Eight optical fibres end in a glass bar, 7 mm wide, 2.4 thick and 30 long, and a moving fibre reads them one by one across a 0.15 mm gap. This block holds the bar still. Its mounting face is the datum: the fibres, at half the bar's thickness, must lie 10.7 mm above it, and the height error of the whole switch may not exceed 0.16 mm. Two upright 3 mm dowels, 4 mm high, stand in the mounting face at (±9, ±9) mm from the block's centre, on one diagonal, and two M3 threads, 6 mm deep, open in it at (±9, 0) mm. A 6 mm cable boot leaves at the back, and a rubber-lined clamp grips it 17 mm behind the block. The glass must not be stressed, and the bar has to come out for replacement. Make 150 a year.

The glass needs a true bed, a known height and a soft hold. The bed is a groove in a milled 6061 block, 28 x 30 x 13 mm, as long as the bar so that it is supported throughout.

The groove's floor lies 9.5 mm above the mounting face; half the bar's 2.4 mm brings the fibres to 10.7. Height thus depends on one milled dimension. Both flanks are finished, at 7.05 mm apart, which lets the bar in by hand and leaves it 0.025 mm of play a side.

The bar's top is 1.1 mm below the block's. A 1.5 mm foam pad under a flat lid is squeezed into that space and presses the glass down without a hard contact. Two 3.4 mm holes run through the block, so the same screws hold lid and block, and the bar comes out when they and the boot's clamp are undone. The groove is open at both ends: it is this clamp that keeps a pull or push on the cable from shifting the bar along it.

Two reamed holes of 3.02 mm fit over the dowels, so the block returns to the same place.

CAD program (FreeCAD, mm):

```python
"""Feed block."""

import FreeCAD as App
import Part
from FreeCAD import Vector


def row(count, pitch):
    return [(k - (count - 1) / 2) * pitch for k in range(count)]


CLEARANCE = {2: 2.4, 2.5: 2.9, 3: 3.4, 4: 4.5, 5: 5.5}
DOWEL = 3
SLIP = 0.02
FIBRE_Z = 10.7
FEED_W = 28
FEED_L = 30
FEED_H = 13
ARRAY_W = 7
ARRAY_T = 2.4
FEED_SCREWS = [(x, 0) for x in row(2, 18)]
SWITCH_DOWELS = [(x, x) for x in row(2, 18)]  # two locate the feed block


def drill(shape, places, d, depth, start=0):
    """Holes going up from the height start."""
    return shape.cut([Part.makeCylinder(d / 2, depth, Vector(x, y, start)) for x, y in places])


def clear(shape, places, size, depth):
    return drill(shape, places, CLEARANCE[size], depth + 0.2, -0.1)


def seat(shape, places, d, depth, lead_in=0.3):
    """A bored or reamed seat with its lead-in."""
    shape = drill(shape, places, d, depth)
    return shape.cut([Part.makeCone(d / 2 + lead_in, d / 2, lead_in, Vector(x, y, 0)) for x, y in places])


def feed_plate(height):
    plate = Part.makeBox(FEED_W, FEED_L, height, Vector(-FEED_W / 2, -FEED_L / 2, 0))
    corners = [e for e in plate.Edges if e.BoundBox.ZLength > height / 2]
    plate = plate.makeFillet(1, corners)
    return clear(plate, FEED_SCREWS, 3, height)


block = feed_plate(FEED_H)

slot_w = ARRAY_W + 0.05
slot_depth = FEED_H - FIBRE_Z + ARRAY_T / 2
block = block.cut(Part.makeBox(slot_w, FEED_L, slot_depth, Vector(-slot_w / 2, -FEED_L / 2, FEED_H - slot_depth)))  # the lid holds the glass down through a soft pad

block = seat(block, SWITCH_DOWELS, DOWEL + SLIP, FEED_H)

result = block.removeSplitter()
Part.show(result)
```
